Design the first reduction gear of a small servo. Its lower face is height 0. It turns freely on a fixed, hardened 1.5 mm pin and rests on a fixed 4 mm boss whose top is at 0.3. Another gear on the same pin sits on top of it at 3.6. It is driven by a ten-tooth brass pinion (module 0.3, 20 degrees, shift +0.4) 9.0 mm away, spanning -0.4 to 1.8, and must turn five times slower, with 0.08 mm of backlash. It drives a 44-tooth wheel (module 0.35, 22.5 degrees, shift -0.3, backlash already taken) 9.45 mm away, spanning 1.6 to 3.1, at 4.4 to 1. The two overlap, so leave 0.5 mm under that wheel. The deck is at -0.4, and a fixed post stands 8.0 mm from the axis. It carries 14 mN m at stall and runs at 3,100 rpm, greased, up to 60 C. 100,000 a year.

The ratios fix 50 teeth below and ten above, so this is a compound gear. At this volume I mould it in acetal, which runs well on a greased steel pin. Both rows of teeth lie in one mould half, so no parting line crosses them.

The wheel is 15.4 mm over its tips, clear of the post, and 1.1 mm thick, which leaves the 0.5 mm under the next wheel. A recess 12 mm across and 0.3 deep lets it hang round the boss while the bore's end rests on top. The recess also sinks the gate marks.

The small pinion carries 14 / 1.75 = 8 N over 1.5 mm. That is 8 / (1.5 x 0.35) = 15 MPa, or about 32 with the tooth's form. Acetal yields at 65 at room temperature but at 40 to 45 at 60 C, so the tooth holds there with a margin of about 1.25. Shifted out by 0.3 modules, it keeps a 0.64 mm wall round the 1.55 mm bore. Rounded roots keep the notch effect down.

The part in build123d (millimetres):

```python
"""First gear."""

from collections import namedtuple
from math import acos, asin, cos, hypot, pi, radians, sin, tan
from build123d import *

DRAFT = 0.6
LEAD_IN = 0.3
Mesh = namedtuple("Mesh", "module pinion wheel centres shift angle tip stout backlash")
MESH_1 = Mesh(0.3, 10, 50, 9.0, 0.4, 20, 1.05, 0, 0.08)  # 0.3 is the finest hob for the brass pinion
MESH_2 = Mesh(0.35, 10, 44, 9.45, 0.3, 22.5, 1, 0, 0.07)  # 8 N at stall: 32 MPa in the acetal roots
PINION_FILLET, WHEEL_FILLET = 0.38, 0.5  # radii at the roots of the teeth, in modules
GEAR_GAP = 0.5
Z_GEAR_1, WHEEL_1_H, WEB_1_D, WEB_1_DEEP = 21.7, 1.1, 12.0, 0.3
WHEEL_2_H = 1.5
PIN_D = 1.5
RUN = 0.05
Z_GEAR_2 = Z_GEAR_1 + WHEEL_1_H + GEAR_GAP
Z_GEAR_3 = Z_GEAR_2 + WHEEL_2_H + GEAR_GAP


def level(z):
    return Plane.XY.offset(z)


def peg(d, z0, z1, angle=DRAFT, chamfered=0):
    """A round boss or core pin of diameter d at z0 that narrows toward z1. A chamfer flares its root."""
    way = 1 if z1 > z0 else -1
    root = [(d / 2 + chamfered, z0), (d / 2, z0 + way * chamfered)] if chamfered else [(d / 2, z0)]
    with BuildPart() as pin:
        with BuildSketch(Plane.XZ):
            Polygon((0, z0), *root, (d / 2 - abs(z1 - z0) * tan(radians(angle)), z1), (0, z1), align=None)
        revolve(axis=Axis.Z)
    return pin.part


def involute(angle):
    return tan(angle) - angle


def teeth(mesh, count, shift, phase, tip, thinner, rounding):
    """An involute gear with a tooth centred on the angle phase (radians). Fillets run from the flanks into the root circle with no corner."""
    module, angle = mesh.module, radians(mesh.angle)
    pitch_r = module * count / 2
    base_r = pitch_r * cos(angle)
    root_r, tip_r = (pitch_r + module * (shift + height) for height in (-1.25, tip))
    thickness = module * (pi / 2 + 2 * shift * tan(angle)) - thinner
    half_tooth = thickness / 2 / pitch_r + involute(angle)

    # A fillet meets the flank at foot_r: below the base circle, where the flank is radial, or else on the involute
    fillet_r = rounding * module
    centre_r = root_r + fillet_r
    spread = asin(fillet_r / centre_r)
    foot_r = centre_r * cos(spread)
    if foot_r > base_r:
        lean = acos(base_r / centre_r)
        spread, foot_r = fillet_r / base_r - involute(lean), hypot(base_r, base_r * tan(lean) - fillet_r)
    start_r = base_r if base_r > foot_r + 0.02 else foot_r

    def point(r, side):
        a = phase + side * (half_tooth - involute(acos(min(base_r / r, 1))))
        return r * cos(a), r * sin(a)

    def root(side, turned=0):
        a = phase + turned + side * (half_tooth + spread)
        return root_r * cos(a), root_r * sin(a)

    with BuildLine(mode=Mode.PRIVATE) as tooth:
        for side in (-1, 1):
            Spline([point(start_r + share * (tip_r - start_r), side) for share in (0, 0.1, 0.3, 0.6, 1)])
            if start_r > foot_r:
                Line(point(foot_r, side), point(start_r, side))
            RadiusArc(point(foot_r, side), root(side), side * fillet_r)
        RadiusArc(point(tip_r, -1), point(tip_r, 1), -tip_r)
        RadiusArc(root(1), root(-1, 2 * pi / count), -root_r)
    with BuildSketch(mode=Mode.PRIVATE) as gear:
        make_face([place * edge for place in PolarLocations(0, count) for edge in tooth.edges()])
    return gear.sketch


def pinion(mesh):
    return teeth(mesh, mesh.pinion, mesh.shift, 0, 1, -mesh.stout, PINION_FILLET)


def wheel(mesh, facing):
    """The wheel of a mesh, with a gap toward its pinion. All the backlash comes off the wheel."""
    angle, half = radians(mesh.angle), (mesh.pinion + mesh.wheel) / 2
    working = acos(mesh.module * half * cos(angle) / mesh.centres)
    shift = (involute(working) - involute(angle)) * half / tan(angle) - mesh.shift
    return teeth(mesh, mesh.wheel, shift, radians(facing) + pi / mesh.wheel, mesh.tip, mesh.stout + mesh.backlash, WHEEL_FILLET)


with BuildPart() as gear:
    extrude(wheel(MESH_1, 180), WHEEL_1_H)
    add(peg(WEB_1_D, 0, WEB_1_DEEP, 20), mode=Mode.SUBTRACT)
    extrude(level(WHEEL_1_H) * pinion(MESH_2), Z_GEAR_3 - Z_GEAR_1 - WHEEL_1_H)
    add(peg(PIN_D + RUN, WEB_1_DEEP, Z_GEAR_3 - Z_GEAR_1, 0, LEAD_IN), mode=Mode.SUBTRACT)

result = gear.part
```
